A robot's sheet cover is open at both ends of its two sides, and this part closes one such opening; a year's robots take 600. Take x from the robot's middle and depth from the underside of the deck. The cover's side wall has its inner face at x = 191 down to a depth of 41 mm, then slopes in to x = 153 at 82 mm, where a level lip begins. Its screw holes, for M3, are at x = 179 in the deck and 9 mm down the slope from the crease, measured on the outer face of its 2 mm sheet. The part travels with the cover, which is lowered over a fixed plate with its flank at x = 127. A plastic end piece plugs in with a tapered peg, 6.8 mm at its root and 6 mm long, at x = 150, depth 23. No wheel load reaches it.

The cover's skin is thin, so the threads must be here, in the part's edges. That asks for thickness rather than strength: 8 mm of 6061 plate leaves 2.5 mm on each side of an M3 thread. The outline is milled, and the two edge threads, one upward and one square to the slope, are tapped in a jig.

The plate meets the cover only at the deck and the slope, where the screws pull it tight. Toward the side wall and the lip it keeps 0.5 mm, because bent sheet is never exact.

Its inner edge stands at x = 128, 1 mm from the fixed plate. As the cover comes down, that edge could catch, so its lower corner is cut back by 3 mm over a height of 6 mm and guides it past.

The peg gets a plain 8 mm through hole, loose enough for a plastic part's tolerance. Edges are tumbled, and the plate is anodised.

CAD program (CadQuery, mm):

```python
"""Wing plate. It closes one end of the cover's side, and meets only the deck and the slope, where it is screwed on.

x is from the robot's middle, y from the middle of the plate's thickness, and z up from the floor; the deck's underside is at z = 273.
"""

import cadquery as cq

PITCH = {2.5: 0.45, 3: 0.5, 4: 0.7, 5: 0.8, 6: 1.0, 8: 1.25}
SHEET = 2
SHEET_PLAY = 0.5
DECK_Z, BODY_X, CREASE_Z, LIP_X, LIP_Z, LIP_END = 275, 193, 231, 154, 189, 130
END_X, WING_GAP, WING_T, WING_LEAD_IN = 127, 1, 8, 3  # the cover carries the wing plates, and is lowered over the fixed plates with them
LID_SCREW_X = 179
SLOPE_SCREW = 9
PEG = (150, 250)
PEG_D = 8
UNDER_DECK = DECK_Z - SHEET
COVER_SECTION = [(LIP_END, LIP_Z), (LIP_X, LIP_Z), (BODY_X, CREASE_Z), (BODY_X, DECK_Z)]


def inset(corners, by):
    """An open line of corners moved to its left."""
    ways = [(cq.Vector(b) - cq.Vector(a)).normalized() for a, b in zip(corners, corners[1:])]
    lefts = [cq.Vector(-w.y, w.x) for w in (ways[0], *ways, ways[-1])]
    moved = [cq.Vector(c) + (a + b) * (by / (1 + a.dot(b))) for c, a, b in zip(corners, lefts, lefts[1:])]
    return [(p.x, p.y) for p in moved]


def tap_drill(d, depth):
    """Diameter and depth of the hole under a blind thread."""
    return round(d - PITCH[d], 2), depth + 3 * PITCH[d]


def tap(body, places, d, depth):
    core, deep = tap_drill(d, depth)
    bit = (
        cq.Workplane("XZ")
        .polyline([(0, 0), (d / 2, 0), (d / 2, -depth), (core / 2, -depth), (core / 2, -deep), (0, -deep - 0.3 * core)])
        .close()
        .revolve(360, (0, 0), (0, 1))
    )
    for place in places:
        body = body.cut(cq.Workplane(obj=bit.val().moved(cq.Location(place))))
    return body


def on_slope(side, y, down, depth=0.0):
    """A place on the cover's lower side, so far down from the crease and so deep under its skin."""
    way = cq.Vector(side * (LIP_X - BODY_X), 0, LIP_Z - CREASE_Z).normalized()
    out = cq.Vector(-side * way.z, 0, side * way.x)
    return cq.Plane(cq.Vector(side * BODY_X, y, CREASE_Z) + way * down - out * depth, xDir=way * -1, normal=out)


WING_TAPS = [cq.Plane((LID_SCREW_X, 0, UNDER_DECK)), on_slope(1, 0, SLOPE_SCREW, SHEET)]

lip, crease, top = inset([*COVER_SECTION, (0, DECK_Z)], SHEET)[1:4]
inner, foot, side, run = END_X + WING_GAP, lip[1] + SHEET_PLAY, top[0] - SHEET_PLAY, (crease[0] - lip[0]) / (crease[1] - lip[1])
corners = [(inner, foot + 2 * WING_LEAD_IN), (inner + WING_LEAD_IN, foot), (lip[0] + SHEET_PLAY * run, foot, 4), (side, crease[1] - SHEET_PLAY / run, 4), (side, UNDER_DECK, 4), (inner, UNDER_DECK, 2)]

plate = cq.Workplane("XZ").polyline([c[:2] for c in corners]).close().extrude(WING_T / 2, both=True)
for x, z, *r in corners:
    if r:
        plate = plate.edges(cq.selectors.NearestToPointSelector((x, 0, z))).fillet(r[0])

peg_hole = cq.Workplane("XZ").pushPoints([PEG]).circle(PEG_D / 2).extrude(WING_T, both=True)
plate = plate.cut(peg_hole)
plate = tap(plate, WING_TAPS, 3, 8)

result = plate
```
